Outer half of a robot joint's two-stage belt housing; it also carries the motor. Points are (rearward, up) from the output axis, z outward from the joint with the cheek plate.

- Cheek: 40 radius in front, 88 to the rear, 80 high. M2 clearance holes (−9, 36.2), (−37.2, 3.3), (60.5, 34.5), (80, −33); 2.5 dowels (62, −38), (−12.9, −35.4).
- M3 screws pass through to the turret: (60.5, 25.5), (42.5, −29), (78, −26).
- Output: belt radius 34.3, to z 6.9; four screw heads circle between radii 12.2 and 17.8, to z 10.3; bearing 8 × 16 × 5 from z 7.7, its end screw worked from outside.
- Second shaft (71.2, 0): belt radius 14.2, to z 13.3; bearing 6 × 10 × 3, flange 11.2 × 0.6 from z 14.
- NEMA 17 motor (48.2, 0), face z 18.5, pulley 16, moves ±0.6 rearward.
- M3 jack screw from the rear: height −14.3, z 3.5.
- Motor lead's 9.5 hole: (54, −28).

Belt pull 147 N peak. 400 yearly.

Two bearing seats must line up with those in the cheek. I mill the cover from solid 6061-T6, with both seats and the dowel holes open to the same side. One dowel hole is round; the other is a slot 0.5 long in travel, so scatter in their distance doesn't bind.

The body is 15 deep with a 12 deep room. Its front wall is 4.7, which leaves 1.0 round the output belt. Round the second shaft the room goes to 14, and the outer chamfer narrows there to keep a wall.

The small bearing's seat ends at z 17.4, beyond the 15 mm body. The 3.5 motor pad therefore grows an ear over it. Motor screws go in from inside, through slots that allow the ±0.6 for belt tension.

The output bearing sits in a 20 boss behind a 14 opening, which retains its ring and admits the key. The jack screw's thread is in the rear wall.

The part in build123d (millimetres):

```python
"""Forearm cover."""

import math
from collections import namedtuple
from functools import cache
from build123d import *

Belt = namedtuple("Belt", "pitch cord back depth bottom mouth")
GT2, GT3 = Belt(2, 0.254, 0.63, 0.76, 1.1, 2), Belt(3, 0.381, 1.26, 1.14, 1.7, 3)


def polar(r, degrees, about=(0, 0)):
    return about[0] + r * math.cos(math.radians(degrees)), about[1] + r * math.sin(math.radians(degrees))


def pitch_r(teeth, kind=GT2):
    return teeth * kind.pitch / (2 * math.pi)


def seat(bearing):
    return bearing[1] - SEAT_PRESS


def belt_centres(length, small, large, kind=GT2):
    """The centre distance at which a stock belt is taut."""
    a, b, centres = pitch_r(small, kind), pitch_r(large, kind), length / 2
    for _ in range(30):
        lean = math.asin((b - a) / centres)
        centres = (length - math.pi * (a + b) - 2 * lean * (b - a)) / (2 * math.cos(lean))
    return round(centres, 2)


PITCH = {2: 0.4, 2.5: 0.45, 3: 0.5, 4: 0.7, 5: 0.8}  # ISO metric coarse
CLEARANCE = {2: 2.4, 3: 3.4, 4: 4.5}
COUNTERSINK = {2: 4.48, 3: 6.72, 4: 8.96}  # ISO 10642
LEAD = 0.3  # lead-in at seats and shaft ends
NEMA = 42.3
NEMA_HOLES = 31
NEMA_PILOT = 22
NEMA_SCREWS = [(i * NEMA_HOLES / 2, j * NEMA_HOLES / 2) for i in (-1, 1) for j in (-1, 1)]
LONG_BELT = 279
SHORT_BELT = 111
B688 = (8, 16, 5)
MF106 = (6, 10, 3, 11.2, 0.6)
FLANGE_PLAY = 0.3
SEAT_PRESS = 0.008
DOWEL_TRAVEL, DOWEL_PLAY = 0.5, 0.02  # along and across the slot that takes the second dowel of a pair
HOUSING_R, HOUSING_REAR, HOUSING_CORNER, HOUSING_CHAMFER = 40, 88, 12, 5
COVER_T = 15
PAD_T = 3.5
MOTOR_TEETH, MIDDLE_TEETH, PINION_TEETH, OUTPUT_TEETH = 14, 28, 14, 70
TENSIONER_AT = (62, -14.3)
TAKE_UP = 0.4
LONG_CENTRES = belt_centres(LONG_BELT - TAKE_UP, PINION_TEETH, OUTPUT_TEETH, GT3)
SHORT_CENTRES = belt_centres(SHORT_BELT, MOTOR_TEETH, MIDDLE_TEETH, GT3)
PINION_AT, MOTOR_AT = (LONG_CENTRES, 0), (LONG_CENTRES - SHORT_CENTRES, 0)
MOTOR_SCREWS, MOTOR_SCREW_HEAD, MOTOR_SCREW_SEAT = [(MOTOR_AT[0] + u, v) for u, v in NEMA_SCREWS], 6, 16.5
COVER_WALL, COVER_FRONT_WALL, COVER_DEPTH, COVER_BOSS, COVER_FILLET, BELT_ROOM_DEPTH = 4, 4.7, 12, 4.3, 3.2, 14
EAR_R = 11
PULLEY_HOLE = 17
MIDDLE_ROOM = 14.8
MOTOR_TRAVEL = 1.2
PILOT_DEPTH = 2.3
BEARING_BOSS = 20
COVER_SEAT_Z = 7.7
RECESS_D = 14
COVER_SCREWS = [(60.5, 25.5), (42.5, -29), (78, -26)]
CASE_R, CASE_THREAD = 37.3, 7
CASE_SCREWS = {polar(CASE_R, 104): 0, polar(CASE_R, 175): 1, (60.5, 34.5): 0, (80, -33): 0}  # place: how deep the head is sunk in the cheek, which isn't used here
COVER_DOWELS, COVER_DOWEL, COVER_DOWEL_DEPTH = [(62, COVER_WALL / 2 - HOUSING_R), polar(HOUSING_R - COVER_FRONT_WALL / 2, 250)], 2.5, 4
CABLE_HOLE = (54, -28)
CABLE_HOLE_D = 9.5
PINION_SEAT = 3.4
YOKE_SCREW_Z = 3.5


def top(z):
    return Plane.XY.offset(z)


def wrapped(circles):
    """The outline that a string takes anticlockwise round circles (x, y, r); a negative r is a hollow."""
    spans = []
    for (x0, y0, r0), (x1, y1, r1) in zip(circles, circles[1:] + circles[:1]):
        out = math.degrees(math.atan2(y1 - y0, x1 - x0) - math.acos((r0 - r1) / math.hypot(x1 - x0, y1 - y0)))
        spans.append((polar(r0, out, (x0, y0)), polar(r1, out, (x1, y1))))
    with BuildSketch() as sketch:
        with BuildLine():
            for (start, end), (onward, _) in zip(spans, spans[1:] + spans[:1]):
                TangentArc(end, onward, tangent=Line(start, end) % 1)
        make_face()
    return sketch.sketch


def sharp_corners(sketch):
    corners = []
    for vertex in sketch.vertices():
        at = Vector(vertex)
        a, b = (e % k for e in sketch.edges() for k in (0, 1) if (e @ k - at).length < 1e-4)
        if a.cross(b).length > 0.02:
            corners.append(vertex)
    return corners


def slab(sketch, z0, z1, mode=Mode.ADD, plane=Plane.XY):
    extrude(plane.offset(z0) * sketch, amount=z1 - z0, dir=plane.z_dir, mode=mode)


def block(x, y, z, mode=Mode.ADD):
    """A box between two values on each axis."""
    with Locations((min(x), min(y), min(z))):
        Box(*(abs(b - a) for a, b in (x, y, z)), align=Align.MIN, mode=mode)


def turned(*profile):
    """A profile of (radius, z) turned about Z."""
    with BuildPart() as part:
        with BuildSketch(Plane.XZ):
            Polygon(*profile, align=None)
        revolve(axis=Axis.Z)
    return part.part


def holes(plane, points, d, depth, lead=0.0, way=-1, pilot=None):
    """Holes from a plane, down or (way=1) up, with a chamfered mouth; pilot: (diameter, depth) of the drilling that runs on."""
    profile = [(0, 0), (d / 2 + lead, 0), *([(d / 2, lead)] if lead else []), (d / 2, depth)]
    if pilot:
        profile += [(pilot[0] / 2, depth), (pilot[0] / 2, pilot[1]), (0, pilot[1] + pilot[0] / 2 * math.tan(math.radians(20)))]
    else:
        profile += [(0, depth)]
    cutter = turned(*((r, way * z) for r, z in profile))
    with Locations(*(plane.location * Pos(*p) for p in points)):
        add(cutter, mode=Mode.SUBTRACT)


def tapped(plane, points, size, depth, way=-1):
    holes(plane, points, size, depth, way=way, pilot=(size - PITCH[size], depth + 2 * PITCH[size]))


def reamed(plane, points, d, depth, way=-1):
    holes(plane, points, d, depth, LEAD, way, pilot=(round(d - 0.2, 1), depth + 0.7))


def countersunk(plane, points, size, depth, way=-1, sunk=0):
    holes(plane, points, CLEARANCE[size], depth, (COUNTERSINK[size] - CLEARANCE[size]) / 2 + sunk, way)


def slots(points, d, travel, way=0):
    with BuildSketch() as sketch:
        with Locations(*points):
            SlotCenterToCenter(travel, d, rotation=way)
    return sketch.sketch


def dowel_slot(dowels, d):
    """The first dowel locates in a round hole. The second only clocks, in a slot that points at the first."""
    (x0, y0), (x1, y1) = dowels
    return slots([(x1, y1)], d + DOWEL_PLAY, DOWEL_TRAVEL, math.degrees(math.atan2(y1 - y0, x1 - x0)))


def slotted(dowels, d, depth):
    """That slot, upward from z = 0, with a chamfered mouth."""
    slab(dowel_slot(dowels, d), 0, depth, Mode.SUBTRACT)
    extrude(dowel_slot(dowels, d + 2 * LEAD), amount=LEAD, taper=45, mode=Mode.SUBTRACT)


def disc(d, at=(0, 0)):
    with BuildSketch() as sketch:
        with Locations(at):
            Circle(d / 2)
    return sketch.sketch


def octagon(corner, at=(0, 0)):
    with BuildSketch() as sketch:
        with Locations(at):
            Rectangle(NEMA, NEMA)
        chamfer(sketch.vertices(), corner)
    return sketch.sketch


@cache
def cover_room():
    """The inside of a cover, with a boss from the wall round each screw and a bay for the middle pulley."""
    (u0, v0), (u1, v1), (u2, v2) = COVER_SCREWS
    wall, rear, b, f = HOUSING_R - COVER_WALL, HOUSING_REAR - COVER_WALL, COVER_BOSS, COVER_FILLET
    tongue = lambda u, v, s: [(u + s * (b + f + 0.1), s * (wall - f), f), (u, v, -b), (u - s * (b + f + 0.1), s * (wall - f), f)]
    corner = [(u2 - b - f - 0.1, f - wall, f), (u2, v2, -b), (rear - f, v2 + b + f + 0.1, f)]
    bay = [(rear + 6, -13, -6), (*PINION_AT, MIDDLE_ROOM), (rear + 6, 13, -6)]
    upper_corner = (HOUSING_REAR - HOUSING_CORNER, HOUSING_R - HOUSING_CORNER, HOUSING_CORNER - COVER_WALL)
    return wrapped([(0, 0, HOUSING_R - COVER_FRONT_WALL), *tongue(u1, v1, -1), *corner, *bay, upper_corner, *tongue(u0, v0, 1)])


def belt_room():
    return wrapped([(*MOTOR_AT, PULLEY_HOLE / 2 + 1), (*PINION_AT, MIDDLE_ROOM)])


def chamfer_outline():
    """Behind the motor the large chamfer narrows, to leave a wall round the middle pulley."""
    lower, upper = ((HOUSING_REAR - HOUSING_CORNER, s * (HOUSING_R - HOUSING_CORNER), HOUSING_CORNER) for s in (-1, 1))
    return wrapped([(0, 0, HOUSING_R), lower, (HOUSING_REAR + 20, -19, -20), (*PINION_AT, MIDDLE_ROOM + HOUSING_CHAMFER + 0.4), (HOUSING_REAR + 20, 19, -20), upper])


@cache
def motor_pad():
    """The motor's seat, with an ear over the pinion's bearing."""
    with BuildSketch() as sketch:
        add(octagon(4, MOTOR_AT))
        add(disc(2 * EAR_R, PINION_AT))
        fillet([v for v in sharp_corners(sketch.sketch_local) if abs(v.Y) < EAR_R + 1], 5.5)
    return sketch.sketch


side = 1

pad = COVER_T + PAD_T
with BuildPart() as part:
    slab(chamfer_outline(), 0, COVER_T)
    chamfer(part.edges().group_by(Axis.Z)[-1], HOUSING_CHAMFER)
    block((HOUSING_REAR, HOUSING_REAR + 10), (-HOUSING_R, HOUSING_R), (0, COVER_T), Mode.SUBTRACT)
    slab(motor_pad(), COVER_T, pad)
    slab(cover_room(), 0, COVER_DEPTH, Mode.SUBTRACT)
    slab(belt_room(), COVER_DEPTH, BELT_ROOM_DEPTH, Mode.SUBTRACT)
    slab(disc(BEARING_BOSS), COVER_SEAT_Z, COVER_DEPTH)
    holes(top(COVER_SEAT_Z), [(0, 0)], seat(B688), B688[2], LEAD, 1)
    holes(top(COVER_T), [(0, 0)], RECESS_D, COVER_T, 0.5)
    holes(top(BELT_ROOM_DEPTH), [PINION_AT], seat(MF106), PINION_SEAT, way=1)
    holes(top(BELT_ROOM_DEPTH), [PINION_AT], MF106[3] + FLANGE_PLAY, MF106[4], way=1)
    slab(slots([MOTOR_AT], PULLEY_HOLE, MOTOR_TRAVEL), BELT_ROOM_DEPTH, pad, Mode.SUBTRACT)
    slab(slots([MOTOR_AT], NEMA_PILOT + 0.1, MOTOR_TRAVEL), pad - PILOT_DEPTH, pad, Mode.SUBTRACT)
    slab(slots(MOTOR_SCREWS, CLEARANCE[3], MOTOR_TRAVEL), COVER_DEPTH, pad, Mode.SUBTRACT)
    slab(slots(MOTOR_SCREWS, MOTOR_SCREW_HEAD, MOTOR_TRAVEL), COVER_DEPTH, MOTOR_SCREW_SEAT, Mode.SUBTRACT)
    countersunk(top(COVER_T), COVER_SCREWS, 3, COVER_T)
    holes(top(COVER_T), [CABLE_HOLE], CABLE_HOLE_D, COVER_T, LEAD)
    tapped(top(0), CASE_SCREWS, 2, CASE_THREAD, 1)
    holes(Plane.YZ.offset(HOUSING_REAR), [(TENSIONER_AT[1], YOKE_SCREW_Z)], 3, COVER_WALL + 1)  # M3, for the jack screw
    reamed(top(0), COVER_DOWELS[:1], COVER_DOWEL, COVER_DOWEL_DEPTH, 1)
    slotted(COVER_DOWELS, COVER_DOWEL, COVER_DOWEL_DEPTH)
    if side < 0:
        mirror(about=Plane.XY, mode=Mode.REPLACE)

result = part.part
```
